- 600,000 a year, two alike in each pair of kitchen scissors.
- Job: the hard finger loop that carries the hand's force into a steel blade.
- Datum: pivot axis; x toward the handle, y toward this loop, z = 0 on the blade's inner face.
- Blade, 2.4 mm thick (z 0 to 2.4), polished: a tang at y 4.5 to 9 runs to x = 86. It has a lug down to y = 1.9 at x 37 to 45, a 3.6 mm hole at (38, 6.5) and a horn with its tip near (43, 32).
- Other handle: the same, turned over about the x axis. The two must stop each other at y = 0 when shut, without pinching skin.
- A soft lining, at least 1.2 mm deep, is added inside and must leave a 50 x 22 mm opening.
- Room: y up to 52, z ±7.5.
- Load: 150 N anywhere on the loop; 280 N on the stop, about x = 40.
- Dishwasher, 70 °C.

The loop must be slim yet bear 150 N when hot, so it is PP with 30% glass, injection moulded round the finished blade. The plastic doesn't stick to polished steel. It flows through the tang's hole and round the lug, and it wraps the horn, which takes the pull of the bow.

The parting plane is z = 0, where the blade's inner face lies, so the mould shuts on flat steel. Oval sections, 12 mm high at the bar, give their own draft.

A pad 18 mm long at the front meets its partner at y = 0; its face has 2° of draft. Behind it the bar steps back to y = 2.5, which leaves 5 mm between the handles for skin. At the back of the loop, near x = 95, the outside dips to y = 1.9 and the gap narrows to 3.8 mm.

The inside is cut back for the lining and comes to a ridge at mid height that keys it. The cut is deepest at the front of the bow, where it keeps the hard section to about 6.5 mm for even cooling.

The model, in CadQuery:

```python
"""Handle core. Hard, solid loop, moulded over the tang; it shows everywhere but on the finger face."""

import math
import cadquery as cq

BLADE_T = 2.4
TANG_END = 86
BLANK = [  # x, y, corner radius
    (-103, 0.3, 0.9), (-64, -9.6, 300), (5.5, -12.6, 3),  # tip, spine, heel
    (12, 0.5, 2), (15, 0.5, 2), (16, -1.2, 1.5), (20.5, -2.6, 4), (26, 3.7, 7),  # notch and gripping jaw
    (35, 3.7, 1.5), (37, 1.9, 1.5), (45, 1.9, 1.5), (47, 4.5, 2),  # the tang's hook
    (TANG_END, 4.5, 2), (TANG_END, 9, 2), (40, 9, 3),  # tang along the bar
    (40, 23, 10), (48, 37.9, 1.5),  # a horn up the bow, so that the bow pulls on thick plastic and not on its lip
    (24, 15.1, 30), (-2.5, 11.9, 2), (-8.5, 9.4, 2), (-54, 7.2, 880),  # flare, throat, edge with its grinding stock
]
KEY_AT, KEY_D = (38, 6.5), 3.6  # the handle's plastic runs through this hole
HANDLE_H = 12
BAR_Y = (2.5, 12.5)
BOW = [  # from the stop round the loop into the straight bar
    (31.5, -1, 43, -1, 9.8), (32, 7, 43, 6.5, 9.8), (33, 15, 43.5, 13.5, 10), (35, 24, 44.8, 20, 10),
    (39, 32.5, 48, 26, 10), (46.5, 39.8, 53.5, 31.3, 10.5), (58, 45, 61.5, 35.2, 11), (72, 46.8, 72.5, 37, 11),
    (87, 44.4, 84.5, 35.7, 11), (100, 37.5, 95, 31, 10.5), (108.8, 27, 102.3, 23.7, 10), (112.5, 16.5, 104.8, 16.8, 9.8),
    (110, 7.3, 103.5, 12.1, 9.8), (102.6, 2.8, 99.5, 9.7, 9.8), (95.5, 1.9, 94.5, 9.4, 10), (89.5, 2.1, 89.3, 10.6, 10.8),
    (84, 2.4, 84, 12.2, 11.8), *[(x, BAR_Y[0], x, BAR_Y[1], HANDLE_H) for x in (78, 73, 68, 63)],
]
BAR = [  # the bar turns into the stop pad
    *[(x, BAR_Y[0], x, BAR_Y[1], HANDLE_H) for x in (63, 60, 57)], (54, 2.5, 53, 12.5, HANDLE_H), (51.8, 2.4, 47.5, 12.3, HANDLE_H),
    (50.3, 1.8, 41, 11.3, 11.8), (49.5, 0.5, 36.5, 6, 11.5), (49.3, -2, 35.5, -2, 11.4),
]
CROWN = 70  # degrees up from the opening's side, where the flatter finger face meets the crown
STOP_DRAFT = 2
LIP_AT, LIP_L, LIP_W, LIP_ANGLE = (36.4, 26.8), 4.5, 1.6, 44  # the handle closes round the flare's edge
LINING = [(1.2, 3.8), (1.7, 4.9), (4.6, 5), (4.6, 5), (4, 4.5), (3.4, 4), (2.7, 3.4), (1.8, 2.9), (1.2, 2.6), (1.3, 2.7),
          (1.6, 2.8), (1.2, 2.7), (1.2, 2.7), (2, 3), *[(1.2, 3.5)] * 5]
MID = HANDLE_H / 2  # from where the blades meet to the top of the handles


def rounded(corners):
    """A closed line through (x, y, radius) corners."""
    line = cq.Workplane("XY")
    for k, (x, y, radius) in enumerate(corners):
        corner = cq.Vector(x, y)
        back = (cq.Vector(*corners[k - 1][:2]) - corner).normalized()
        ahead = (cq.Vector(*corners[(k + 1) % len(corners)][:2]) - corner).normalized()
        half = back.getAngle(ahead) / 2
        start = corner + back * (radius / math.tan(half))
        middle = corner + (back + ahead).normalized() * (radius / math.sin(half) - radius)
        end = corner + ahead * (radius / math.tan(half))
        line = line.lineTo(start.x, start.y) if k else line.moveTo(start.x, start.y)
        line = line.threePointArc((middle.x, middle.y), (end.x, end.y))
    return line.close()


def blank():
    """The blade's outline at one thickness, flat as the tang is."""
    return rounded(BLANK).moveTo(*KEY_AT).circle(KEY_D / 2).extrude(BLADE_T)


def oval(w, h):
    """A handle's section: an oval crown, and a flatter face toward the fingers (+x)."""
    turns = [math.radians(CROWN + k * (180 - CROWN) / 4) for k in range(9)]
    crown = [cq.Vector(w / 2 * math.cos(t), h / 2 * math.sin(t)) for t in turns]
    face = cq.Edge.makeThreePointArc(crown[-1], cq.Vector(w / 2, 0), crown[0]).positions([k / 4 for k in range(5)])
    runs = (crown[2:7], crown[6:8] + face + crown[1:3])
    return cq.Wire.assembleEdges([cq.Edge.makeSpline(run, parameters=list(range(len(run)))) for run in runs])


def finer(rows):
    """The rows, with one more between each two on a smooth curve."""
    out = [rows[0]]
    for k, (b, c) in enumerate(zip(rows, rows[1:])):
        a = rows[k - 1] if k else [2 * p - q for p, q in zip(b, c)]
        d = rows[k + 2] if k + 2 < len(rows) else [2 * q - p for p, q in zip(b, c)]
        out += [[(9 * (q + r) - p - s) / 16 for p, q, r, s in zip(a, b, c, d)], c]
    return out


def tube(rows):
    """A loft of ovals through the rows."""
    wires = []
    for x0, y0, x1, y1, height in finer(rows):
        across = cq.Vector(x1 - x0, y1 - y0)
        plane = cq.Plane(cq.Vector(x0, y0) + across * 0.5, xDir=across, normal=across.cross(cq.Vector(0, 0, 1)))
        wires.append(oval(across.Length, height).moved(cq.Location(plane)))
    return cq.Solid.makeLoft(wires)


def past_stop():
    """What lies beyond the drafted face on which the two handles meet."""
    lean = HANDLE_H * math.tan(math.radians(STOP_DRAFT))
    return (
        cq.Workplane("YZ")
        .polyline([(0, 0), (lean, HANDLE_H), (-5, HANDLE_H), (-5, -HANDLE_H), (lean, -HANDLE_H)])
        .close()
        .extrude(BAR[0][0])
    )


def handle():
    """The handle's outside."""
    lip = cq.Workplane("XY", origin=(*LIP_AT, 0)).slot2D(LIP_L, LIP_W, LIP_ANGLE).extrude(BLADE_T)
    return cq.Workplane(obj=tube(BOW)).union(tube(BAR)).union(lip).cut(past_stop())


def seam(z):
    """The line round the loop's opening on which core and grip meet: the ridge at z = 0, or above and below the handle."""
    rows = finer([(*row[:4], depths[z != 0]) for row, depths in zip(BOW[2:], LINING)])
    points = [cq.Vector(x1, y1) + cq.Vector(x0 - x1, y0 - y1).normalized() * depth for x0, y0, x1, y1, depth in rows]
    radius = points[0].y - points[-1].y - 0.5
    return (
        cq.Workplane("XY", origin=(0, 0, z))
        .spline([(p.x, p.y) for p in points], parameters=list(range(len(points))))
        .lineTo(points[0].x + radius, points[-1].y)
        .tangentArcPoint((-radius, radius))
        .close()
        .val()
    )


def lined_room():
    """The loop's opening with the room that the grip takes round it."""
    return cq.Solid.makeLoft([seam(z) for z in (-MID - 1, 0, MID + 1)], True)


core = handle().cut(lined_room()).cut(blank())

result = core
```
